Radio-frequency power, up to 11 A at 13.56 MHz, has to pass through the roof of a plasma chamber. An alumina insulator already does the insulating; you design the metal core, 150 a year.

The insulator is 58 mm long with an 8.4 bore. In its upper face is a recess for an O-ring of 8 bore and 2.5 cord, which must seal between core and ceramic. Above, in air, a contact pin with an M4 stud 5.5 long screws onto the core, and its seat must be 8 above the ceramic.

Below, in vacuum and oxygen plasma, these are stacked from the ceramic down: a washer 1.6, two disc springs 1.5 together, an M8 nut 6.8, a connecting strip 2, a washer 1.6 and a second nut 6.8. The core must be held still while the nuts are tightened. It must not leak along its length.

At 13.56 MHz current runs only in the outer 0.03 mm, so the surface's resistivity matters more than the section. An 8 mm aluminium rod 81 long has about 5 milliohms and loses 0.6 W at 11 A. Stainless steel would lose about four times as much. I turn it from 6061 bar in one piece.

The 8 mm shank fills the O-ring's bore and has 0.2 all round in the ceramic. A head 20 across and 8 high presses the ring into its recess and puts the pin's seat at the right height. Flats 17 apart on the upper part of the head take a spanner.

The parts below the ceramic need 20.3 mm, and the shank reaches 23 below it, so the last nut is fully engaged. The M8 thread is 26 long and starts 3 inside the insulator, so the first nut can always tighten the springs. The M4 hole in the head is blind, and the core stays solid from air to vacuum.

The part in build123d (millimetres):

```python
"""Feed conductor."""

from build123d import *

X, Y, Z = Vector(1, 0, 0), Vector(0, 1, 0), Vector(0, 0, 1)
BOTH = (-1, 1)
ADD, CUT = Mode.ADD, Mode.SUBTRACT
STANDING = (Align.CENTER, Align.CENTER, Align.MIN)
PITCH = {3: 0.5, 4: 0.7, 5: 0.8, 6: 1, 8: 1.25}
FEED_D = 8
BUSH_LOW = -28
BUSH_HIGH = 30
FEED_HEAD_D, FEED_HEAD_H, FEED_FLATS, FEED_FLAT_Z = 20, 8, 17, 3
FEED_TIP = BUSH_LOW - BUSH_HIGH - 23


def at(point, way=Z, across=None):
    """A place whose z lies along way, and whose x along across."""
    return Location(Plane(origin=point, x_dir=across or (Y if abs(way.X) > 0.9 else X), z_dir=way))


def block(xs, ys, zs, mode=ADD):
    with Locations(tuple(sum(v) / 2 for v in (xs, ys, zs))):
        Box(*(abs(v[1] - v[0]) for v in (xs, ys, zs)), mode=mode)


def span(size, middle=0):
    return middle - size / 2, middle + size / 2


def rods(d, places, way, length, mode=ADD):
    with Locations(*(at(p, way) for p in places)):
        Cylinder(d / 2, length, align=STANDING, mode=mode)


def holes(d, places, way, depth):
    rods(d, places, way, depth, CUT)


def drilled(d, places, way, depth):
    """Blind holes that end in the drill's point."""
    holes(d, places, way, depth)
    with Locations(*(at(Vector(p) + way * depth, way) for p in places)):
        Cone(d / 2, 0, 0.3 * d, align=STANDING, mode=CUT)


def core_size(d, pitch=None):
    return round(d - (pitch or PITCH[d]), 1)


def tapped(d, places, way, depth, pitch=None):
    """Blind threads, drilled three pitches deeper."""
    drilled(core_size(d, pitch), places, way, depth + 3 * (pitch or PITCH[d]))
    holes(d, places, way, depth)


def turned(profile, place=Location(), mode=ADD):
    """A profile (r, z) revolved about the z of place."""
    frame = Plane(place)
    with BuildSketch(Plane(frame.origin, frame.x_dir, -frame.y_dir)) as section:
        Polygon(*profile, align=None)
    revolve(section.sketch, Axis(frame.origin, frame.z_dir), mode=mode)


head, rim, r = FEED_HEAD_H, FEED_HEAD_D / 2, FEED_D / 2
with BuildPart() as stud:
    turned([(0, FEED_TIP), (r - 0.8, FEED_TIP), (r, FEED_TIP + 0.8), (r, 0), (rim, 0), (rim, head - 1), (rim - 1, head), (0, head)])
    tapped(4, [(0, 0, head)], -Z, 6.5)
    for s in BOTH:  # spanner flats
        block((s * FEED_FLATS / 2, s * rim), span(FEED_HEAD_D), (FEED_FLAT_Z, head), CUT)

result = stud.part
```
